A toy kitten's tail curls forward over its back and is made as two halves. Design the right half; 100,000 a year.

Datum: the middle of the curl, seam at x = 0, right side -x; mm.

- The left half fixes the outside: 13.4 thick, on a 20 radius from -25° (behind and below) to 90° (top), with a round tip and a straight root 9 long.
- Its two pegs, 2 thick and 2.5 long, stand on that radius at -10° and 75°.
- The body's right half has an opening of 13.8 round the root, whose edge at the back lies about 8 up the root from its foot, and inside it a slot at the root's foot, 9.2 wide and 3.1 high along the root. The slot starts at x = -7 and is open out to the body's wall.
- The tail gets a pull of 90 N straight up at its top. Half of it comes to this piece.
- The two halves are never taken apart again.

A hollow half shell in ABS, injection moulded, is light and matches its mate. The wall is 1.6 mm.

The seam lies in the plane of the curl, so an upward pull bends both halves alike and hardly loads the joint. The worst section is at the back of the curl, 20 mm from the pull: 45 N x 20 mm over a section modulus of 78 mm³ is 11.5 MPa. The tight curve raises this to 14.6 MPa at its inner side, and the pull itself adds 45 N over 30 mm², 1.5 MPa. That makes 16 MPa, well inside what ABS takes. Glue can therefore close the seam, and two bosses with 2 mm holes, 4.5 mm deep, take the pegs and line the halves up.

At the foot an ear stands 3.3 mm out of the side, 9 mm wide and 3 mm thick. The body traps it in its slot. The pull's share along the root, 41 N, shears its 27 mm² at 1.5 MPa. The ear and the edge of the opening together keep the root from tipping. The edge at the back is 24 mm behind the pull and 6.5 mm above the ear's middle, so the ear is also pressed against the front of its slot with (45 N x 24 mm - 41 N x 6.7 mm) / 6.5 mm = 124 N. Both forces together shear it at 4.8 MPa and, 2.3 mm out from the shell, bend it at about 14 MPa, which ABS takes too. A wall closes the foot.

The part in CadQuery (millimetres):

```python
"""Tail right."""

import math
import cadquery as cq

DRAFT = 0.7  # degrees, on bosses, ribs and flat lands
SLOPE = math.tan(math.radians(DRAFT))
FAR = 70  # half the reach of a block that cuts
TAIL_R, TAIL_D, TAIL_WALL = 20, 13.4, 1.6
TAIL_FROM, TAIL_TO, TAIL_ROOT = -25, 90, 9
TAIL_EAR, TAIL_PEGS = (9, 3.3, 3), (-10, 75)
X = cq.Vector(1, 0, 0)


def polar(radius, degrees):
    return radius * math.cos(math.radians(degrees)), radius * math.sin(math.radians(degrees))


TAIL_WAY = cq.Vector(0, *polar(1, TAIL_FROM + 90))
TAIL_OUT = cq.Vector(0, *polar(1, TAIL_FROM))
TAIL_FOOT = TAIL_OUT * TAIL_R - TAIL_WAY * TAIL_ROOT


def boss(tip, root, d):
    """A round with draft: d across at its tip, and wider at its root."""
    length = (root - tip).Length
    return cq.Solid.makeCone(d / 2, d / 2 + SLOPE * length, length, tip, root - tip)


def past(plane):
    """All that lies on the plane's +z side."""
    return cq.Workplane(plane).rect(4 * FAR, 4 * FAR).extrude(2 * FAR)


def tail_form(less=0.0):
    """The left half of the tail, about the middle of its curl; with less, the room inside."""
    r = TAIL_D / 2 - less
    start = cq.Plane(TAIL_OUT * TAIL_R, -X, TAIL_WAY)
    tip = cq.Plane(cq.Vector(0, *polar(TAIL_R, TAIL_TO)), -X, cq.Vector(0, *polar(1, TAIL_TO + 90)))
    form = (
        cq.Workplane(start)
        .circle(r)
        .revolve(TAIL_TO - TAIL_FROM, (0, TAIL_R), (-1, TAIL_R))
        .union(cq.Workplane(start).circle(r).extrude(-1 - TAIL_ROOT))
        .union(cq.Workplane(tip).sphere(r, angle1=0, angle2=90))
        .cut(past(cq.Plane((-0.5 * bool(less), 0, 0), TAIL_WAY, -X)))
    )
    if not less:  # the ear that the rump holds
        length = TAIL_EAR[1] + 2
        low, high = -0.5, TAIL_EAR[2] - 0.03
        more = 2 * SLOPE * length
        ear = (
            cq.Workplane(cq.Plane(TAIL_FOOT + X * (TAIL_D / 2 - 2), TAIL_OUT, X))
            .center(0, (low + high) / 2)
            .rect(TAIL_EAR[0] + more, high - low + more)
            .extrude(length, taper=DRAFT)
        )
        form = form.union(ear)
    floor = TAIL_FOOT + TAIL_WAY * (less / TAIL_WALL * TAIL_EAR[2] - 0.05)
    return form.cut(past(cq.Plane(floor, TAIL_OUT, X * SLOPE - TAIL_WAY)))


half = tail_form().cut(tail_form(TAIL_WALL))
spots = [cq.Vector(0, *polar(TAIL_R, a)) for a in TAIL_PEGS]
for p in spots:
    half = half.union(boss(p, p + X * (TAIL_D / 2 - 0.9), 4.2))
for p in spots:
    half = half.cut(boss(p + X * 4.5, p - X, 2))

result = half.mirror("YZ")
```
